Two of these cross members, 105 mm apart, carry the drive shaft bearings of a small tracked field machine; ten are needed a year. Measured from the machine's centre line, each is welded under two lengthwise rails whose outer faces are at 280 mm and inner faces at 230 mm on both sides, and the bearing housings bolt up against it from below at 110 and 260 mm on both sides, with their feet 40 mm under the rails. Every housing has one M10 bolt in each member, running upright in a welded-in sleeve of 16 mm outside diameter, and the outer housings' bolts run on up through the rails; the inner housings load the member with up to 800 N vertically and 800 N lengthwise, and everything is exposed to mud and rain.

The 40 mm between rails and bearing feet sets the height, so I take 40 mm square tube in S235, which welds to the rails without fuss. It is 560 mm long and ends flush with their outer faces.

The inner housings sit 145 mm in from the middle of the rails, so 800 N bends the tube with 116 Nm. With a 1.5 mm wall, the section through a hole has about 1,870 mm³ left: 62 MPa. The lengthwise push adds about 43 MPa at the corner. Together that is about 105 MPa of 235, so a thicker wall would only add weight.

A bolt tightened across that thin wall would crush it. The four holes therefore go through both walls at 16 mm, to take the sleeves. The tube is sawn square and drilled in a jig, because the hole positions line up the shafts.

Mud and rain get inside too. The frame is painted after welding, but the tube is open at both ends and paint alone would leave its 1.5 mm wall bare inside, to rust unseen. I therefore have cavity wax sprayed in from both ends over the whole 560 mm, once the paint is dry and before the bearings are bolted on. The spray lance has 10.5 mm to pass on each side of a sleeve, and the open ends let water out again.

The model, in build123d:

```python
"""Axle bearer. z runs along the tube from one end, so the machine's centre line is at z = 280; x is upright."""

from math import cos, radians, sin
from build123d import *

HALF_WIDTH = 280
AXLE_BEARER = (40, 1.5, 2 * HALF_WIDTH)  # after painting, cavity wax is sprayed in from both ends, over the whole length
CRUSH_D = 16
BLOCK_Y = (110, 260)
X = Vector(1, 0, 0)
CUT = Mode.SUBTRACT


def axis(at, along, x=None):
    """The place at a point whose z points along a direction."""
    return Location(Plane(at, x_dir=x, z_dir=along))


def both_ways(distances):
    return [s * distance for s in (-1, 1) for distance in distances]


def sawn(section, length, start=0, end=0):
    """A length of a section along z, with its ends mitred about y."""
    with BuildPart() as piece:
        extrude(section.moved(Pos(0, 0, -length)), 3 * length)
        split(bisect_by=Plane((0, 0, 0), z_dir=(-sin(radians(start)), 0, cos(radians(start)))))
        split(bisect_by=Plane((0, 0, length), z_dir=(sin(radians(end)), 0, -cos(radians(end)))))
    return piece.part


def square_tube(side, wall, length, start=0, end=0, holes=(), hole_d=CRUSH_D):
    """Holes go through both walls along x; each is (y, z)."""
    with BuildSketch() as section:
        RectangleRounded(side, side, 2 * wall)
        RectangleRounded(side - 2 * wall, side - 2 * wall, wall, mode=CUT)
    with BuildPart() as tube:
        add(sawn(section.sketch, length, start, end))
        for y, z in holes:
            with Locations(axis((0, y, z), X)):
                Hole(hole_d / 2)
    return tube.part


result = square_tube(*AXLE_BEARER, holes=[(0, HALF_WIDTH + y) for y in both_ways(BLOCK_Y)])
```
